An armrest stands on two 25 mm tubular posts, and this part joins them to the flat top of a drive box. Along the box, from a common datum, the posts are at -175 and 56 on the centre line. The box offers M6 threads at -125 and -45, each a pair lying 20 inward and 4 outward of that line. With a key, staff set the armrest up to 24 mm inward or 15 outward. The arm presses down with 450 N. A trunk belt may also pull each post inward with 1 kN, 66 to 126 mm above the box depending on armrest height. Indoors; 600 a year.

A flat plate under both posts is enough, laser-cut from 6 mm S235 so that the posts can be welded on. It measures 271 x 110 mm with 10 mm corners, and leaves at least 7 mm round each post for the weld.

Sideways setting needs slots. Each pair of screws shares one slot 6.6 wide, with end centres at 35 inward and 28 outward, which gives exactly the 24 and 15 mm of travel.

The downward load goes straight into the box. The belt is the hard case, and sets the thickness. At the lowest setting, 1 kN x 66 mm would twist a 4 mm plate between post and screws with about 3 x 66 000 / (110 x 16) = 112 MPa of shear, just under the yield of some 135. At the highest setting it would be about 215, some 60% over yield, and the plate would stay twisted. At 6 mm the highest setting gives 3 x 126 000 / (110 x 36) = 95 MPa, some 30% under yield. A load test at the highest setting must confirm the plate.

The neighbours must suit the 6 mm, and this is asked of their designers. The screws become M6 x 20 instead of M6 x 16, and reach 2 mm deeper into the box. The posts, and the armrest's tubes that slide in them, become 2 mm shorter at the foot than for a 4 mm plate, so that every height stays.

CAD program (build123d, mm):

```python
"""Armrest base."""

from math import atan2, degrees, dist, radians, sin, tan
from build123d import *

CLEAR = {3: 3.4, 4: 4.5, 5: 5.5, 6: 6.6, 8: 9, 10: 10.2}  # clearance holes
REST_BASE, REST_T = (-195, 76, -60, 50), 6  # so thick for the belt, which twists it between post and screws
REST_SLOTS, REST_SCREWS, REST_SPREAD = (-125, -45), (-20, 4), (24, 15)  # an armrest can be set so far inward and outward


def heading(start, end):
    return degrees(atan2(end[1] - start[1], end[0] - start[0]))


def rounded(corners):
    """A face through corners (x, y) or (x, y, radius)."""
    edges, ends = [], []
    for before, here, after in zip(corners[-1:] + corners, corners, corners[1:] + corners[:1]):
        point, radius = Vector(*here[:2]), here[2] if len(here) > 2 else 0
        back, on = ((Vector(*other[:2]) - point).normalized() for other in (before, after))
        half = radians(back.get_angle(on)) / 2
        ends.append((point + back * (radius / tan(half)), point + on * (radius / tan(half))))
        if radius:
            edges.append(Edge.make_three_point_arc(ends[-1][0], point + (back + on).normalized() * (radius / sin(half) - radius), ends[-1][1]))
    edges += [Edge.make_line(a[1], b[0]) for a, b in zip(ends, ends[1:] + ends[:1]) if (a[1] - b[0]).length > 1e-6]
    face = Face(Wire(edges))
    return face if face.normal_at().Z > 0 else -face


def panel(x0, x1, y0, y1, radius=0):
    return rounded([(x0, y0, radius), (x1, y0, radius), (x1, y1, radius), (x0, y1, radius)])


def slot(start, end, width):
    """A slot between two centres."""
    with BuildSketch() as sketch:
        with Locations(((start[0] + end[0]) / 2, (start[1] + end[1]) / 2)):
            SlotCenterToCenter(dist(start, end), width, rotation=heading(start, end))
    return sketch.sketch


with BuildPart() as base:
    extrude(panel(*REST_BASE, 10), REST_T / 2, both=True)
    for x in REST_SLOTS:
        extrude(slot((x, REST_SCREWS[0] - REST_SPREAD[1]), (x, REST_SCREWS[1] + REST_SPREAD[0]), CLEAR[6]), REST_T, both=True, mode=Mode.SUBTRACT)

result = base.part
```
